A mobile robot's 19 kg battery slides in from the rear and needs something to keep it there that a technician can remove with one tool. From the ground under the wheel axle's middle (y rearward, z up), the battery's rear face is at y 240, 182 mm wide, from z 108 to 277. It has a hand hold 90 mm wide between z 232 and 256, and two plugs at z 205, at x 0 and -40, which must stay reachable.

The steel floor plate's top is at z 108, with M5 threads at x ±75, y 257. Cover brackets stand from x ±98 outward. Pulling away at 2 m/s² on a 1 in 12 ramp pushes the battery rearward with about 55 N. The air is dry and clean, and 100 are needed a year.

An L of 2 mm DC01 sheet is enough: laser-cut, folded once and zinc-plated. The upright stands 0.5 mm behind the battery and is 190 mm wide, so it covers the case and stays 3 mm clear of the brackets. Its foot points rearward, where both M5 screws can be reached with the battery in place.

A window of 150 x 112 mm leaves plugs and hand hold open, so the leads can be pulled before the door comes off. That leaves two legs 20 mm wide. With 55 N at the battery's mid-height, 42 mm above the window's lower edge, they bend at 55 × 42 / 27 = 86 MPa, which mild steel stands. The window's corners have 8 mm radii, which keeps sharp notches out of the legs.

CAD program (CadQuery, mm):

```python
"""Battery door."""

import cadquery as cq

CLEAR = {2.5: 2.9, 3: 3.4, 4: 4.5, 5: 5.5, 6: 6.6, 8: 9}
PLATE_T = 8
FLOOR_Z = 100
FLOOR_TOP = FLOOR_Z + PLATE_T
WALL_REAR = 240
SHELF_Z = 279
BATTERY = (182, 424, 169)
DOOR_SCREWS = [(-75, 257), (75, 257)]


def strip(y, t, length, width, bend=1):
    """An L of bent sheet with its wall centred on y; bend is the inner radius, in thicknesses."""
    back, front = y - t / 2, y + t / 2
    return (
        cq.Workplane("YZ")
        .polyline([
            (back, FLOOR_TOP),
            (y + length, FLOOR_TOP),
            (y + length, FLOOR_TOP + t),
            (front, FLOOR_TOP + t),
            (front, SHELF_Z),
            (back, SHELF_Z),
        ])
        .close()
        .extrude(width / 2, both=True)
        .edges(cq.selectors.NearestToPointSelector((0, back, FLOOR_TOP)))
        .fillet((bend + 1) * t)
        .edges(cq.selectors.NearestToPointSelector((0, front, FLOOR_TOP + t)))
        .fillet(bend * t)
    )


y = WALL_REAR + 1.5
window = (
    cq.Workplane("XY", origin=(0, y, (150 + 262) / 2))
    .box(150, 4, 262 - 150)
    .edges("|Y")
    .fillet(8)
)
door = (
    strip(y, 2, 24, BATTERY[0] + 8)
    .cut(window)
    .copyWorkplane(cq.Workplane("XY", origin=(0, 0, FLOOR_TOP + 2)))
    .pushPoints(DOOR_SCREWS)
    .hole(CLEAR[5], 2)
)

result = door
```
